Please design the rotating hand grip for the crank handwheel of a rotary table. The operator winds with it all day, at up to 120 turns a minute and with up to 90 N of sideways push.

It turns on a fixed steel spindle, 9.9 mm in diameter, which stands square to the handwheel's face at 39 mm from the wheel's axis. The spindle has 60.4 mm between that face and the underside of its 13 mm head. The face is flat only from 31 to 46 mm radius.

Nothing may reach beyond 47.5 mm from the wheel's axis, because the wheel passes within 0.5 mm of the machine table.

Coolant and chips fall on it, and it is oiled by hand each shift. We need 1,500 a year.

The grip has to spin freely under the hand and stay inside the wheel's circle. It is a plain sleeve turned from free-cutting steel bar and satin chromed against the coolant.

The 10 mm bore runs on the 9.9 mm spindle. The pressure is only 90 / (9.9 × 60) = 0.15 MPa, so steel on oiled steel will do without a bush. A length of 60 mm leaves 0.4 mm of end play under the spindle's head.

The outside is 16.5 mm, which reaches 39 + 8.25 = 47.25 mm from the wheel's axis, just inside the limit. At that diameter the foot would overhang the flat face on both sides. It therefore narrows to 12 mm over the inner half, and sits wholly on the flat with 1 mm of wall round the bore. A 200 mm radius blends the taper into the straight half, so the palm feels no ridge. The outer end has a 1 mm radius.

CAD program (CadQuery, mm):

```python
"""Grip."""

import cadquery as cq

GRIP_D = 16.5
GRIP_ROOT_D = 12
GRIP_L = 60
GRIP_PIN_D = 10

section = (
    cq.Sketch()
    .polygon(
        [
            (GRIP_PIN_D / 2, 0),
            (GRIP_ROOT_D / 2, 0),
            (GRIP_D / 2, GRIP_L / 2),
            (GRIP_D / 2, GRIP_L),
            (GRIP_PIN_D / 2, GRIP_L),
            (GRIP_PIN_D / 2, 0),
        ]
    )
    .vertices(">X and (not >Y)")
    .fillet(200)
    .reset()
    .vertices(">X and >Y")
    .fillet(1)
    .reset()
)

grip = cq.Workplane("XZ").placeSketch(section).revolve(360, (0, 0, 0), (0, 1, 0))

result = grip
```
